A bell crank in a robot's levelling linkage turns on one sealed ball bearing, 12 x 28 x 8 mm, which lies flush with the crank's outer face. Something has to keep the bearing's outer ring from working out of its seat. The round boss about the seat is 44 mm across and 10 mm thick. An 18 mm washer, 1.6 mm thick, turns with the inner ring and must stay free, as must the bearing's seal, which reaches out to 23 mm in diameter. The linkage works in a plane, so side thrust stays under 150 N. Expect carton dust and wiping down; 200 pieces a year.

With under 150 N to hold, a plain ring is enough, and the neighbours leave little else to settle. I turn it from 6061 bar and drill it, then anodise it all over, since it has no fits or threads to mask.

The bore is 23 mm. That laps 2.5 mm over the outer ring, leaves the seal alone and stands 2.5 mm clear of the turning washer. The outside is 42 mm, 1 mm inside the edge of the boss.

Five M2.5 countersunk screws on a 34 mm circle hold it. Their threads in the crank stay 1.75 mm outside the bearing's seat. The countersinks go 1.35 mm deep, so a thickness of 2 mm takes them and still leaves metal under the heads. The heads lie flush, where dust and a cloth don't catch. A small chamfer breaks the outer edges.

CAD program (CadQuery, mm):

```python
"""Crank cap."""

import cadquery as cq

SMALL_LEAD = 0.3  # lead-in chamfers
CRANK_CAP_D, CRANK_CAP_BORE, CRANK_CAP_T, CRANK_CAP_CIRCLE, CRANK_CAP_TURN = 42, 23, 2, 34, 9
CLEAR = {2.5: 2.9, 3: 3.4, 4: 4.5, 5: 5.5, 6: 6.6, 8: 9, 12: 13.5}


def cap_blank(d, bore, thick):
    return (
        cq.Workplane("XY")
        .circle(d / 2)
        .circle(bore / 2)
        .extrude(thick)
        .faces(">Z")
        .edges()
        .chamfer(SMALL_LEAD)
    )


d = CRANK_CAP_D
bore = CRANK_CAP_BORE
thick = CRANK_CAP_T
screw = 2.5

# Through holes for ISO 10642 screws
result = (
    cap_blank(d, bore, thick)
    .faces(">Z")
    .workplane(origin=(0, 0, thick))
    .polarArray(CRANK_CAP_CIRCLE / 2, CRANK_CAP_TURN, 360, 5)
    .cskHole(CLEAR[screw], 2.24 * screw, 90)
)
```
